A vending kiosk needs a removable rear cover that closes its service opening and lets cooling air through; 300 a year. Measure from the opening's lower left corner, seen from behind. The opening is 780 wide and 1,085 high. M4 nuts sit at x = -14 and 794, at heights 15, 365, 720 and 1,070.

A welded duct, 346 wide outside, meets the inside face from x = 32 to 378 and from 2 to 262 high; hot air needs at least 440 cm² there. Intake air needs at least 240 cm², through two stick-on insect screens with clear areas of 254 x 408 (lower left corner at 488, 36) and 704 x 148 (at 38, 876). It stands indoors, gets knocked in transport, and splashes from above mustn't run in at the intakes. The shop's tumbler is too small for it.

The cover is 1.5 mm DC01, turret punched and powder coated. At 832 x 1,137 mm it laps the opening by 26 mm all round, which leaves room for eight 4.5 mm screw holes.

Hot air leaves through 126 round-ended slots of 50 x 8 mm: 126 x 386 mm² = 487 cm², all inside the duct. Intake air could use slots too, but they would let splashes in. So 96 louvres, 70 x 14 and 6 high inside, open downwards. Each leaves a gap 4.5 mm high and about 62 wide, 270 cm² together. They stand in two groups of 48 behind the screens, and one forming tool makes them all.

The pitch of 90 x 26 mm leaves 20 and 12 mm of flat sheet between louvres. The outline is broken by 0.3 mm on both faces, and on the outside the slots by 0.3 and the lips by 0.2, by hand, so that the powder covers these edges. The slots' inner edges stay as punched, and the powder is thinner there.

The model, in build123d:

```python
"""Louvre panel. Lies flat, seen from behind. The opening's lower left corner is at x = 90, y = 215, and the inside face at z = 0."""

import math
from build123d import *

def grid(us, vs):
    return [(u, v) for u in us for v in vs]


def both(size, about=0):
    return (about - size, about + size)


WIDTH = 960
SKIN = 1.5
EDGE_BREAK, LIP_BREAK = 0.3, 0.2  # the panel is too large to tumble: its cut edges are dressed by hand with a flap wheel before the powder coat
OPENING_X, OPENING_Z, PANEL_LAP = (90, WIDTH - 90), (215, 1300), 26  # the service opening in the back
PANEL_SCREWS = grid((OPENING_X[0] - 14, OPENING_X[1] + 14), (230, 580, 935, 1285))
LOUVRE, LOUVRE_PITCH, LOUVRE_FIELDS = (70, 14, 6), (90, 26), [((615, 260), (3, 16)), ((165, 1100), (8, 6))]  # air inlets: first louvre and counts
GRILLE, GRILLE_PITCH, GRILLE_FIELD = (50, 8), (56, 11), ((154, 243), (6, 21))  # the hot air's outlet, 487 cm2
CUT = Mode.SUBTRACT
WAYS = {"+x": (1, 0, 0), "-x": (-1, 0, 0), "+y": (0, 1, 0), "-y": (0, -1, 0), "+z": (0, 0, 1), "-z": (0, 0, -1)}
CLEAR = {3: 3.4, 4: 4.5, 5: 5.5, 6: 6.6, 8: 9, 10: 11}


def spot(axis, at, u, v):
    return Vector({"x": (at, u, v), "y": (u, at, v), "z": (u, v, at)}[axis])


def run(corners, radii, closed=False):
    """Lines through the corners, each corner rounded by its radius."""
    ends = []
    for k, (p, r) in enumerate(zip(corners, radii)):
        if not r or not closed and k in (0, len(corners) - 1):
            ends.append((p, None, p))
            continue
        a, b = (corners[k - 1] - p).normalized(), (corners[(k + 1) % len(corners)] - p).normalized()
        half = math.acos(a.dot(b)) / 2
        ends.append((p + a * (r / math.tan(half)), p + (a + b).normalized() * (r / math.sin(half) - r), p + b * (r / math.tan(half))))
    edges = []
    for k, (start, middle, end) in enumerate(ends):
        if middle is not None:
            edges.append(Edge.make_three_point_arc(start, middle, end))
        following = ends[(k + 1) % len(ends)][0]
        if (closed or k < len(ends) - 1) and (following - end).length > 1e-6:
            edges.append(Edge.make_line(end, following))
    return Wire(edges)


def facing(axis, wire):
    face = Face(wire)
    return face if face.normal_at().dot(Vector(WAYS["+" + axis])) > 0 else -face


def outline(axis, at, points):
    """A closed sketch through (u, v) or (u, v, corner radius)."""
    return facing(axis, run([spot(axis, at, *p[:2]) for p in points], [p[2] if len(p) > 2 else 0 for p in points], True))


def rect(axis, at, us, vs, r=0):
    return outline(axis, at, [(us[0], vs[0], r), (us[1], vs[0], r), (us[1], vs[1], r), (us[0], vs[1], r)])


def discs(axis, at, points, d):
    return [facing(axis, Wire.make_circle(d / 2, Plane(spot(axis, at, *p), z_dir=WAYS["+" + axis]))) for p in points]


def slot(axis, at, a, b, width):
    """A sketch with round ends about the points a and b."""
    along = (Vector(b) - Vector(a)).normalized() * (width / 2)
    across = Vector(-along.Y, along.X)
    corners = (Vector(a) - along - across, Vector(b) + along - across, Vector(b) + along + across, Vector(a) - along + across)
    return outline(axis, at, [(p.X, p.Y, width / 2) for p in corners])


def posts(axis, points, d, a, b, mode=Mode.ADD):
    extrude(discs(axis, min(a, b), points, d), abs(b - a), mode=mode)


def holes(axis, points, d, a, b):
    posts(axis, points, d, a, b, CUT)


def break_edges(*wires):
    chamfer([edge for wire in wires for edge in wire.edges()], EDGE_BREAK)


PANEL_X, PANEL_Z = (OPENING_X[0] - PANEL_LAP, OPENING_X[1] + PANEL_LAP), (OPENING_Z[0] - PANEL_LAP, OPENING_Z[1] + PANEL_LAP)


def field(start, counts, pitch):
    return [(start[0] + i * pitch[0], start[1] + k * pitch[1]) for i in range(counts[0]) for k in range(counts[1])]


LOUVRES = [at for start, counts in LOUVRE_FIELDS for at in field(start, counts, LOUVRE_PITCH)]

long, wide, high = LOUVRE

def hood(lift):
    lip = [(-long / 2, lift), (long / 2, lift), (long / 2 - high, high + lift), (high - long / 2, high + lift)]
    return Solid.extrude(outline("y", -wide / 2, lip), (0, wide, 0)) & Solid.extrude(outline("x", -long / 2, [(-wide / 2, lift), (wide / 2, lift), (-wide / 2, high + lift)]), (long, 0, 0))

outer = hood(SKIN).solid()
cut_edges = outer.faces().sort_by(Axis.Y)[0].edges().sort_by(Axis.Z)[1:]
form = outer.chamfer(LIP_BREAK, None, cut_edges).fuse(Solid.make_box(long, wide, SKIN, Plane((-long / 2, -wide / 2, 0)))).cut(hood(0))
with BuildPart() as panel:
    extrude(rect("z", 0, PANEL_X, PANEL_Z), SKIN)
    reach = (GRILLE[0] - GRILLE[1]) / 2
    extrude([slot("z", 0, (x - reach, y), (x + reach, y), GRILLE[1]) for x, y in field(*GRILLE_FIELD, GRILLE_PITCH)], SKIN, mode=CUT)
    inside, outside = panel.faces().filter_by(Axis.Z).sort_by(Axis.Z)
    break_edges(inside.outer_wire(), *outside.wires())
    holes("z", PANEL_SCREWS, CLEAR[4], 0, SKIN)
    extrude([rect("z", 0, both(long / 2, x), both(wide / 2, y)) for x, y in LOUVRES], SKIN, mode=CUT)
    with Locations(LOUVRES):
        add(form)

result = panel.part
```
